- Pivot for the two-plate fork that throws a breaker's toggle.
- Datum: lower face of the fork. Plates 2.5 mm thick with 10.3 mm holes; the upper plate's outer face is at 20 mm.
- Above the fork, a brass M8 insert 12.7 mm long sits flush in a plastic boss. The hole behind it is 15 mm deep in all.
- The fork must swing freely, up to 22° each way, without rattling.
- Switching puts about 2.2 N m of bending on the spindle where it enters the boss. A jammed toggle with 30 N m on the handle multiplies that by up to 20; it may then bend but not break.
- Fitted from below, by hand. Greased, indoors.
- Quantity: 30,000 a year.

I make it a shoulder screw, because the shoulder fixes the fork's play however hard the screw is tightened. The journal is 10 mm across and 20.3 mm long, so a 20 mm fork has 0.3 mm of end play. A 16 mm head, 4 mm thick, keeps the fork on, and a 5 mm hexagon socket turns it.

The shoulder seats on the brass insert and passes bending into it. The weakest section is the relief behind the shoulder, 6.4 mm across. If the shoulder gave no help, 2.2 N m would make about 87 MPa there. In a jam I expect a slight permanent bend, and whether it holds is to be tested.

Beyond the shoulder are 13 mm for relief and M8 thread, enough to reach through the insert without touching the hole's end. It is cold headed from C10C, with the thread rolled and the whole zinc plated.

The part in CadQuery (millimetres):

```python
"""Fork spindle."""

from math import cos, radians
import cadquery as cq

LINK_KEY = 5
LINK_KEY_DEEP = 3
RELIEF_UNDER, RELIEF_L = 1.3, 2  # of rolled threads, in pitches
SHEET = 2.5
PLAY = 0.3
FORK_GAP = 15
SPINDLE_D, SPINDLE_HEAD, SPINDLE_HEAD_T, CHAMFER = 10, 16, 4, 0.5
SHANK_D = 8
SHANK_PITCH = 1.25
SHANK_L = 13
FORK_JOURNAL = FORK_GAP + 2 * SHEET + PLAY


def screw_end(shoulder, d, pitch, length):
    """Relief and thread beyond a shoulder."""
    neck = (d - RELIEF_UNDER * pitch) / 2
    start, tip = shoulder + RELIEF_L * pitch, shoulder + length
    return [(neck, shoulder), (neck, start), (d / 2, start), (d / 2, tip), (0, tip)]


def turned(profile):
    """A round piece from its (r, z) outline."""
    return cq.Workplane("XZ").polyline(profile).close().revolve(360, (0, 0, 0), (0, 1, 0))


def spindle_profile(journal):
    """Shoulder screw whose shoulder seats on the insert and sets the end play: z = 0 on the head."""
    head, r = SPINDLE_HEAD / 2, SPINDLE_D / 2
    return [
        (0, -SPINDLE_HEAD_T), (head - CHAMFER, -SPINDLE_HEAD_T), (head, CHAMFER - SPINDLE_HEAD_T), (head, 0), (r, 0),
        (r, journal - PLAY), (r - PLAY, journal), *screw_end(journal, SHANK_D, SHANK_PITCH, SHANK_L),
    ]


socket = (
    cq.Workplane("XY", origin=(0, 0, -SPINDLE_HEAD_T))
    .polygon(6, LINK_KEY / cos(radians(30)))
    .extrude(LINK_KEY_DEEP)
)
screw = turned(spindle_profile(FORK_JOURNAL)).cut(socket)

result = screw
```
